Technicians probe seven signals and set two trimmers along the lower edge of an instrument's front panel, and this strip, 100 a year, holds those nine parts in one row. The jacks have M5 x 0.5 threads 12 mm long and heads up to 7.5 mm across, and must show behind the 3 mm panel for soldering; the trimmers have M5 x 0.5 bushes, bodies 8 mm wide behind the strip, and spindles that reach 5.1 mm in front of the panel and must not be turned by accident. The panel has 6-32 screws 121 mm apart and, centred 3.6 mm to the right of their middle, a slot of 101 x 6.6 mm for the parts' rear ends; 22 mm of height is free.

The trimmers need a well in front of a threaded wall, so the strip is milled from 6.35 mm 6061-T6 bar and anodised. At that thickness the 12 mm jacks still show 2.65 mm behind the panel.

The strip is 134 x 16 mm with 1.5 mm corners. The nine places are 11.1 mm apart, which leaves 3.6 mm between jack heads, and the whole row is moved 3.6 mm to the right to match the slot. The trimmers take the two ends, and their bodies stay inside the slot.

Each trimmer hole opens into a well 6.2 mm across and 2.5 mm deep. The spindle ends 1.25 mm below the face, so a screwdriver reaches it and a finger does not. Plain 3.8 mm holes take the two panel screws.

The part in build123d (millimetres):

```python
"""Jack strip."""

from build123d import *

CLEAR6 = 3.8
JACK_THREAD = (5, 0.5)
STRIP = (134, 16, 6.35)
STRIP_R = 1.5
STRIP_SPAN = 121
JACK_PITCH = 11.1
JACK_SHIFT = 3.6
WELL_D = 6.2
WELL_H = 2.5
JACK_COLOURS = ["Brown", "Blue", "Green", "Black", "Yellow", "Orange", "Red"]


def spread(dx, dy, at=(0, 0)):
    """The corners of a rectangle about a point; two points where one side is 0."""
    return sorted({(at[0] + i * dx / 2, at[1] + j * dy / 2) for i in (-1, 1) for j in (-1, 1)})


def row(count, pitch):
    return [(k - (count - 1) / 2) * pitch for k in range(count)]


JACK_X = [JACK_SHIFT + x for x in row(len(JACK_COLOURS), JACK_PITCH)]
TRIM_X = [JACK_X[0] - JACK_PITCH, JACK_X[-1] + JACK_PITCH]


def holes(d, places):
    with Locations(*places):
        Hole(d / 2)


with BuildPart() as strip:
    with BuildSketch():
        RectangleRounded(*STRIP[:2], STRIP_R)
    extrude(amount=-STRIP[2])
    holes(CLEAR6, spread(STRIP_SPAN, 0))
    holes(JACK_THREAD[0], [(x, 0) for x in JACK_X])
    with Locations(*[(x, 0) for x in TRIM_X]):
        CounterBoreHole(JACK_THREAD[0] / 2, WELL_D / 2, WELL_H)

result = strip.part
```
